A curtain robot hangs from two sprung arms, one on each flank. This housing guides the right arm and anchors its spring. Datum: x outward from the robot's middle, y back from the case's seam, z up from the underside.

- Outside: continues the case's pebble shape from x 22.8 to 32.5.
- Cover plate at x 22.8 to 24.2, removable for service. Its two hooks hang the whole unit on the case. Three 2 x 5 mm countersunk screws join it to the housing, at y −7, z 22; y −7, z 86; and y 11.4, z 56.
- Arm: stem at x 24.3 to 26.3, y 0 to 9, sliding 6 up. Its shoulder rests at z 97.5. Two feet at its edges reach out to x 28.7, tops at z 53, and must be stopped at full lift.
- Spring: lower hook at x 26.85, y 4.5, z 25.5, pulling up with 13 to 19 N.
- Push button: x 22.95 to 28.35, z 48 to 63, sliding 2.4 in y; wings at y −8.2 to −6.2 hold it in.
- 50 N upward through the arm at worst.
- Dry rooms; 50,000 a year.

One moulded ABS shell, 1.7 mm thick, does the guiding and stopping. Its ribs, bosses and peg all stand along x, the way the mould opens.

Two ribs 1.2 thick guide the stem's edges with 0.2 mm of play. Short lands at z 72 and 86 support its outer face, so it slides on small areas and not on the curved skin.

At full lift the spring takes 18.5 of the 50 N. The feet bring the other 31.5 N to two stop ribs, 1.2 mm thick like the guides. At 1.9 mm they would be thicker than the 1.7 mm wall they stand on, and would leave sink marks in the visible skin. Each takes 15.8 N, centred 1.1 mm from the guide it joins; over the shorter rib's 2.6 mm that is 28 MPa, even without the skin's help, and ABS yields at about 40. The top is cut down to a ledge at z 97.5 for the arm's shoulder.

The spring hooks onto a peg 2.4 mm high, braced by a rib that ends just short of the hook. The peg's sides are flattened to 1.2 mm across, because a solid 2.4 mm round would be thicker than the skin and leave a sink mark too. The spring's 18.5 N, 0.4 mm beyond the rib, bends it to about 7 MPa. Ribs above and below the button's opening catch its wings. Three bosses with 1.6 mm pilot holes take the cover's thread-forming screws. They also pass the arm's 50 N to the cover: about 17 N each, which bends them to some 13 MPa where they meet the skin.

CAD program (CadQuery, mm):

```python
"""Right housing. Guides the arm's stem and the side button, and anchors the arm's spring."""

import math
import cadquery as cq

WIDTH = 65
DEPTH = 51.6
SKIN_H, FRONT = 111, 21.2
MID_Z = SKIN_H / 2
BACK = DEPTH - FRONT
FULLNESS = 3.75  # power of the superellipse in outline, profile and the front's plan
BACK_FULLNESS = 2  # the back is half an ellipse in plan
DRAFT, SKIN_DRAFT = 0.6, 1
SHUT_DRAFT = 3  # on the edges of notches, where the mould's halves shut on each other
FAR = 36  # ribs and bosses start here, outside the skin, and are trimmed to it
SEAM = 22.7
BOSS_D = 4.4
PILOT_D = 1.6
RIB_T = 1.1
RIM, SIDE_WALL = SEAM + 0.1, 1.7
PLATE_IN = RIM + 1.4
LEDGE_Z = 97.5
PLATE_SCREWS, PLATE_SINK = ((-7, 22), (-7, 86), (11.4, 56)), 0.4  # y and z, and the depth of their heads
PLATE_SCREW_L = 5
KEY_Z, KEY_LEN, KEY_X, KEY_R = 55.6, 14.8, 28.5, 1.8  # the side button's opening
KEY_BACK, KEY_TRAVEL, KEY_WING = -6.2, 2.4, 2
KEY_SEAT = KEY_BACK + KEY_TRAVEL
ARM_SPRING_X, ARM_SPRING_Z, PEG_D, PEG_T = 26.85, 25.5, 2.4, 1.2  # the peg is flattened to PEG_T, so that it doesn't sink the skin
STEM_X = (PLATE_IN + 0.1, PLATE_IN + 2.1)
STEM_W = 9
STEM_RAIL = 1.8
FOOT_Z = (50, 53)
STEM_PLAY, STEM_LAND, LAND_Z, GUIDE_T, STOP_T = 0.2, STEM_X[1] + 0.25, (72, 86), 1.2, 1.2
STEP_TOP = 105
ARM_TRAVEL = SKIN_H - STEP_TOP  # the steps never rise above the case


def about(middle, size):
    return middle - size / 2, middle + size / 2


def lean(length, draft=DRAFT):
    return length * math.tan(math.radians(draft))


def facing(root, tip, y, z):
    """A workplane at x = root, centred on y and z, that looks toward the tip."""
    way = math.copysign(1, tip - root)
    return cq.Workplane(cq.Plane(origin=(root, y, z), xDir=(0, way, 0), normal=(way, 0, 0)))


def block(root, tip, y, z, draft=DRAFT):
    """A rectangular prism along x. It narrows toward the tip, and has its size there."""
    length = abs(tip - root)
    spread = 2 * lean(length, draft)
    return (
        facing(root, tip, sum(y) / 2, sum(z) / 2)
        .rect(y[1] - y[0] + spread, z[1] - z[0] + spread)
        .extrude(length, taper=draft)
    )


def post(root, tip, d, at):
    """A round prism along x. It narrows toward the tip, and has its size there."""
    length = abs(tip - root)
    return facing(root, tip, *at).circle(d / 2 + lean(length)).extrude(length, taper=DRAFT)


def pilot(mouth, floor, at):
    """A cored hole for a thread-forming screw; it has its size at half its depth."""
    return post(mouth, floor, PILOT_D - lean(abs(floor - mouth)), at)


def on_skin(start, way, inset):
    """Where a ray from inside meets the skin, or the surface that lies inset under it."""
    low, high = 0, SKIN_H
    for _ in range(36):
        x, y, z = (s + w * (low + high) / 2 for s, w in zip(start, way))
        side = math.copysign(1, y)
        deep, power = (BACK, BACK_FULLNESS) if side > 0 else (FRONT, FULLNESS)
        plan = (abs(x) / (WIDTH / 2 - inset)) ** power + (abs(y) / (deep - inset)) ** power
        rise = abs(z - MID_Z) / (MID_Z - inset) * (1 + lean(y * side, SKIN_DRAFT) / MID_Z)
        low, high = ((low + high) / 2, high) if plan ** (FULLNESS / power) + rise**FULLNESS < 1 else (low, (low + high) / 2)
    return cq.Vector(x, y, z)


def section(points):
    curve = cq.Edge.makeSpline(points, parameters=list(range(len(points))))
    return cq.Wire.assembleEdges([curve, cq.Edge.makeLine(points[-1], points[0])])


def side_body(inset):
    """The right half of the pebble as a solid, without its top and bottom."""
    rays = [(math.cos(a), math.sin(a), 0) for a in (math.radians(5 * k) for k in range(-16, 17))]
    heights = [MID_Z + (MID_Z - inset - 2) * math.sin(math.radians(5 * k)) / math.sin(math.radians(75)) for k in range(-15, 16)]
    return cq.Workplane(obj=cq.Solid.makeLoft([section([on_skin((0, 0, z), ray, inset) for ray in rays]) for z in heights]))


def shoulder(inset):
    """What is cut from the housing's top for the arm's step."""
    return block(FAR, RIM - 3, (-STEM_PLAY - 0.1 - inset, FAR), (LEDGE_Z - inset + lean(3), SKIN_H + 9))


def key_notch():
    """The opening for the side button."""
    # KEY_LEN long at the middle of its width; its short edges lean for the mould's shut-off
    middle, inner, outer = (RIM + KEY_X) / 2, RIM - 3, KEY_X
    half_inner, half_outer = (KEY_LEN / 2 + lean(middle - x, SHUT_DRAFT) for x in (inner, outer))
    return (
        cq.Workplane("XZ", origin=(0, KEY_BACK - 2, 0))
        .polyline([
            (inner, KEY_Z - half_inner),
            (outer, KEY_Z - half_outer),
            (outer, KEY_Z + half_outer),
            (inner, KEY_Z + half_inner),
        ])
        .close()
        .extrude(FAR + KEY_BACK - 2)
        .edges("|Y and >X")
        .fillet(KEY_R)
    )


def stem_notch():
    """The opening for the arm's stem."""
    return block(RIM - 1, STEM_LAND, (-STEM_PLAY - 0.05, STEM_W + STEM_PLAY + 0.05), (LEDGE_Z - 3, LEDGE_Z + 1), SHUT_DRAFT)


low, high = about(KEY_Z, KEY_LEN)
stop, peg = FOOT_Z[1] + ARM_TRAVEL, ARM_SPRING_Z - PEG_D / 2 - 0.05
inside = cq.Workplane()
for y in ((-STEM_PLAY - GUIDE_T, -STEM_PLAY), (STEM_W + STEM_PLAY, STEM_W + STEM_PLAY + GUIDE_T)):  # the stem's guides
    inside = inside.union(block(FAR, PLATE_IN, y, (FOOT_Z[0] - 2, LEDGE_Z)))
for y in ((-1, STEM_RAIL - 0.1), (STEM_W - STEM_RAIL + 0.1, STEM_W + 1)):  # the feet's stops, and lands for the stem
    for z in ((stop + 0.03, stop + STOP_T), *(about(land, RIB_T) for land in LAND_Z)):
        inside = inside.union(block(FAR, STEM_LAND, y, z))
flats = block(FAR, STEM_X[0], about(STEM_W / 2, PEG_T), about(peg, 2 * PEG_D))
inside = inside.union(post(FAR, STEM_X[0], PEG_D, (STEM_W / 2, peg)).intersect(flats))  # the spring's peg, braced up to the hook
inside = inside.union(block(FAR, ARM_SPRING_X + 0.4, about(STEM_W / 2, RIB_T), (peg - 7, peg)))
for z in ((low - RIB_T - 0.1, low + 0.3), (high - 0.3, high + RIB_T + 0.1)):  # the button's guides
    inside = inside.union(block(FAR, PLATE_IN, (-FRONT, KEY_BACK - KEY_WING - 0.05), z))
inside = inside.union(block(FAR, KEY_X, (-FRONT, KEY_SEAT - 0.3), about(KEY_Z, RIB_T)))
for at in PLATE_SCREWS:
    inside = inside.union(post(FAR, PLATE_IN, BOSS_D - 0.2, at))
inside = inside.intersect(side_body(SIDE_WALL - 0.5).cut(shoulder(SIDE_WALL - 0.5)))

housing = (
    side_body(0)
    .intersect(block(RIM, FAR, (-FAR, FAR), (0, SKIN_H), 0))
    .cut(shoulder(0))
    .cut(side_body(SIDE_WALL).cut(shoulder(SIDE_WALL)))
    .union(inside)
    .cut(key_notch())
    .cut(stem_notch())
)
for at in PLATE_SCREWS:
    floor = max(on_skin((0, *at), (1, 0, 0), SIDE_WALL).x, RIM + PLATE_SINK + PLATE_SCREW_L + 0.5)
    housing = housing.cut(pilot(PLATE_IN, floor, at))

result = housing
```
